In a heavy sewing machine, a crank below the work surface rocks a lever in the arm above. This part is the middle of the connecting rod between them.

Requirements:
- It joins two bronze ball-joint shells whose ball centres are 188 mm apart.
- Each shell ends in a flat face 40 mm from its ball's centre, with an M8 x 1.25 hole tapped 15 mm deep along the line between the balls.
- A thin M8 nut, 4 mm high, locks each joint.
- Load: 320 N, push and pull in turn, up to 1,400 times a minute.
- An oil wick is tied along it; the surroundings are oily and dusty.
- Yearly need: 300.

The load is small but reverses at every stitch, so I look at buckling and at the thread. An 8 mm bar of 42CrMo4 lets the M8 threads be cut straight on bright stock, with no turning down and no relief groove to start a crack.

The rod is 132 mm long: 108 mm between the shell faces and 12 mm screwed into each shell, 3 mm short of the tapped depth. Each thread is 21 mm long, so 9 mm stays outside for the 4 mm nut and some adjustment.

At the thread's 6.47 mm core the stress is 320 / 33 = 10 MPa. Taking that core over the full 188 mm, the buckling load is π² x 210,000 x 86 / 188² = 5,000 N, some fifteen times the push. The ends are chamfered to start the threads, and the rod is blackened against rust.

The model, in CadQuery:

```python
"""Needle rod."""

import cadquery as cq

PITCH = 1.25
NEEDLE_ROD = 188
SHELL_L = 40
ROD_D = 8  # its M8 threads are cut on the plain bar and run out, with no groove

low, high = SHELL_L - 12, NEEDLE_ROD - SHELL_L + 12

result = (
    cq.Workplane("XY", origin=(0, 0, low))
    .circle(ROD_D / 2)
    .extrude(high - low)
    .faces("<Z or >Z")
    .edges()
    .chamfer(0.75 * PITCH)
)
```
